Five cables enter the front of a drone's electronics case, and rain must not follow them. Design the upright seal they pass through. The case slides down over it with a groove 104.2 mm wide and 5.2 mm across, which closes at 141 mm above the floor and covers 3 mm of the seal's sides and top. Underneath lies a foam gasket, squeezed to 1.3 mm.

Seen from inside, measured from the middle and from the floor, the cables are: 8.5 mm diameter at 0 / 30.8 mm; 4 mm at 20 mm left and right / 28.4 mm; 4.4 mm at 32 mm right / 28.4 mm; and 4.4 mm at 28 mm right / 132 mm. Plugs are fitted after the cables are through. Three a year.

It is a flat piece cut from 5 mm EPDM sheet, which stands weather and stays soft enough to close round a cable. It needs no mould.

The outline is 104 x 139.7 mm. That fills the case's groove with 0.2 mm of play, and the lower edge stands on the squeezed gasket.

Each cable has its own round hole, so that the rubber can close on the sheath all round. The holes are about 12% smaller than the cables: 7.5 mm for the 8.5 mm cable, 3.5 mm for the 4 mm cables and 3.9 mm for the 4.4 mm cables. Holes of the cables' own diameters would leave no squeeze, and a cable slightly under size would let rain in. One shared opening would leave gaps between the cables. The holes need no slits, because the plugs go on afterwards; a slit would be a path for water. Separate holes also keep each cable in front of its own socket, which makes a swapped plug less likely. The top hole leaves 7 mm of rubber above it, of which the groove covers 3 mm.

CAD program (OpenSCAD, mm):

```openscad
// Front grommet, drawn lying flat: x runs from its middle, y is the height over the floor, and the face at z = 5 is the inner one.

$fn = 96;
eps = 0.01;

// about 12% smaller than the cables, so that the rubber grips the sheath
LINK_HOLE_D = 7.5;
SIGNAL_3_HOLE_D = 3.5;  // 3 wires
SIGNAL_4_HOLE_D = 3.9;  // 4 wires
BOARD_T = 1.6;
// a plug's axis over its board
MICRO_FIT_Z = 4.2;
GH_Z = 1.8;
GASKET_SQUEEZED = 1.3;
GROMMET_T = 5;
CASE_GROMMET = [104, 141];
STANDOFF_H = 25;
PACK_DATA_X = 20;
ARMING_X = 32;
DECK_CABLE_X = 28;
DECK_CABLE_H = 132;
AT_MICRO_FIT = STANDOFF_H + BOARD_T + MICRO_FIT_Z;
AT_GH = STANDOFF_H + BOARD_T + GH_Z;

// x, height, hole diameter
ways = [
    [0, AT_MICRO_FIT, LINK_HOLE_D],                  // link
    [PACK_DATA_X, AT_GH, SIGNAL_3_HOLE_D],           // pack data
    [-PACK_DATA_X, AT_GH, SIGNAL_3_HOLE_D],
    [ARMING_X, AT_GH, SIGNAL_4_HOLE_D],              // stop
    [DECK_CABLE_X, DECK_CABLE_H, SIGNAL_4_HOLE_D],   // mast
];

module wall(size, ways) {
    difference() {
        translate([-size[0] / 2, GASKET_SQUEEZED, 0])
            cube([size[0], size[1] - GASKET_SQUEEZED, GROMMET_T]);
        for (way = ways)
            translate([way[0], way[1], -eps])
                cylinder(d = way[2], h = GROMMET_T + 2 * eps);
    }
}

wall(CASE_GROMMET, ways);
```
